A cover for the top and sides of a benchtop vacuum centrifuge, lowered over the finished chassis. Places in mm: x from the middle, y rearward from its front edge, z from the bench.

- Chassis: floor 346 wide, top face z 11.5, M4 from below at x ±164, y 60/110/314/364; rear wall's outside y 423.5; shelf at z 244.5
- Hinge, M4 through the top: y 406, x 0/±85
- Chamber rim, radius 161 about (0,212), passes up through the top; its seal rests at radius 168.5 to 170 on the top and, ahead of y 70, on the bezel's flat at z 246
- Control bezel, 350 wide, on a slope from y 0, z 185 to y 70, z 246
- Lid strike, 18 x 2, swings in at (-132,86); lock studs, 4 mm, at (-157,87), (-157,103)
- Right side (y,z): switch 21.2x37 at (38.5,51)
- Left side: coupling Ø12.5 at (384,215); screwdriver access at (75,227.5)
- Earth stud, 4 mm: (-163.5,38)
- Warm air must escape; fingers stay out
- 1,000 yearly

The cover has to come off in one lift, so top, both sides and two 20 mm bottom flanges are one sheet with four bends. It is 1.5 mm DC01 steel, punched on a turret press and powder-coated; no large tool is needed.

The flanges reach in to x ±155, but the chamber's rim has a radius of 161 mm. A notch in each, 8 mm deep and 110 mm long, lets it pass. The flanges stop at y 418, clear of the chassis's rear bend. Their M4 threads sit in drawn collars, 2.9 mm long in all.

The round opening has a radius of 163.5 mm: 2.5 mm of room round the rim, and still inside the seal's lip. It runs out through the top's front edge over a width of 162 mm; there the bezel completes the round and carries the seal. The strike gets a slot of 22 x 9 mm, too narrow for a finger.

Air moves through 116 slots of 19 x 6.35 mm, low and high on the right and high on the left. One more slot of the same size gives the screwdriver access.

CAD program (CadQuery, mm):

```python
"""Cabinet."""

import cadquery as cq

HALF, DEPTH, TOP = 175, 424, 246  # the cabinet's front edge is y = 0
SHEET, BEND_R = 1.5, 1.5
FOOT_H = 10
FLOOR = FOOT_H + SHEET
KNEE_Z, BROW_Y = 185, 70  # ends of the cabinet's sloping edge
AXIS_Y = DEPTH / 2  # chamber and rotor
WELL_R = 163.5  # opening for the chamber
VENT, VENT_PITCH, VENT_Y, VENT_Z, VENT_ROWS = (19, 6.35), (31.75, 12.7), 100.5, (30.5, 191), 4
VENT_FIELDS = [(1, z, 10) for z in VENT_Z] + [(-1, VENT_Z[1], 9)]  # side, lowest row, columns
VENTS = [(side, VENT_Y + i * VENT_PITCH[0], z + j * VENT_PITCH[1]) for side, z, columns in VENT_FIELDS for j in range(VENT_ROWS) for i in range(columns)]
ROCKER_Y, ROCKER_Z, ROCKER_CUT = 38.5, 51, (21.2, 37)
GAUGE_Y, GAUGE_Z, GAUGE_HOLE = 384, 215, 12.5
FLANGE, FLANGE_END, FLANGE_NOTCH = 20, DEPTH - 6, (8, 110)  # the notch lets the chamber pass
FLANGE_STEP = FLOOR + 3.75
CABINET_SCREWS = [(s * (HALF - 11), AXIS_Y + y) for s in (-1, 1) for y in (-152, -102, 102, 152)]  # the inner ones in line with two ribs in the chassis's floor
COLLAR_H = 1.4
CLEAR_M4 = 4.5
CABINET_STUD = (11.5 - HALF, 38)
HINGE_Y = 406
HINGE_SCREWS = (-85, 0, 85)
STRIKE_X = -132
STRIKE_Y = 86
STRIKE_SLOT = (22, 9)
STRIKE_SLOT_AT = (STRIKE_X, STRIKE_Y - 2)
SOLENOID_SIZE = (22, 42, 18)
SOLENOID_Y = 80
BOLT_Z = 227.5
LATCH_X = STRIKE_X - SOLENOID_SIZE[0] / 2
LATCH_STUDS = [(LATCH_X - 14, y) for y in (87, 103)]
RELEASE_Y = SOLENOID_Y - 5
MID = SHEET / 2

# the folded sheet, open at the front, the rear and between the flanges
cabinet = (
    cq.Workplane(origin=(0, 0, FLOOR))
    .box(2 * HALF, DEPTH, TOP - FLOOR, centered=(True, False, False))
    .edges("|Y")
    .fillet(BEND_R + SHEET)
    .faces("|Y")
    .shell(-SHEET)
)
cabinet = cabinet.cut(
    cq.Workplane(origin=(0, AXIS_Y, FLOOR)).box(2 * (HALF - FLANGE), DEPTH + 2, 2 * SHEET + 1)
)

cabinet = cabinet.cut(
    cq.Workplane("YZ").polyline([(0, KNEE_Z), (BROW_Y, TOP), (0, TOP)]).close().extrude(HALF, both=True)
)
cabinet = cabinet.cut(  # the top's front edge is cut square
    cq.Workplane(origin=(0, 0, TOP - SHEET - BEND_R)).box(2 * HALF, 2 * BROW_Y, 5, centered=(True, True, False))
)
cabinet = cabinet.cut(  # clears the base's rear bend
    cq.Workplane(origin=(0, DEPTH, FLANGE_STEP - 10)).box(2 * HALF, 2 * (DEPTH - FLANGE_END), 10, centered=(True, True, False))
)
cabinet = cabinet.cut(
    cq.Workplane(origin=(0, AXIS_Y, FLOOR)).box(2 * (HALF - FLANGE + FLANGE_NOTCH[0]), FLANGE_NOTCH[1], 5)
)

cabinet = cabinet.cut(
    cq.Workplane(origin=(0, 0, TOP))
    .pushPoints([(0, AXIS_Y)])
    .circle(WELL_R)
    .pushPoints([STRIKE_SLOT_AT])
    .rect(*STRIKE_SLOT)
    .pushPoints([(x, HINGE_Y) for x in HINGE_SCREWS])
    .circle(CLEAR_M4 / 2)
    .pushPoints(LATCH_STUDS)
    .circle(2)
    .extrude(-SHEET)
)

for side in (-1, 1):
    openings = (
        cq.Workplane("YZ", origin=(side * HALF, 0, 0))
        .pushPoints([(y, z) for s, y, z in [*VENTS, (-1, RELEASE_Y, BOLT_Z)] if s == side])
        .slot2D(*VENT)
    )
    if side > 0:
        openings = openings.pushPoints([(ROCKER_Y, ROCKER_Z)]).rect(*ROCKER_CUT)
    else:
        openings = openings.pushPoints([(GAUGE_Y, GAUGE_Z)]).circle(GAUGE_HOLE / 2)
    cabinet = cabinet.cut(openings.extrude(-side * SHEET))

# drawn collars, M4
floor = cq.Workplane(origin=(0, 0, FLOOR))
cabinet = cabinet.union(floor.pushPoints(CABINET_SCREWS).circle(2 + MID).extrude(SHEET + COLLAR_H))
cabinet = cabinet.cut(floor.pushPoints(CABINET_SCREWS).circle(2).extrude(SHEET + COLLAR_H))
cabinet = cabinet.cut(floor.pushPoints([CABINET_STUD]).circle(2).extrude(SHEET))

result = cabinet
```
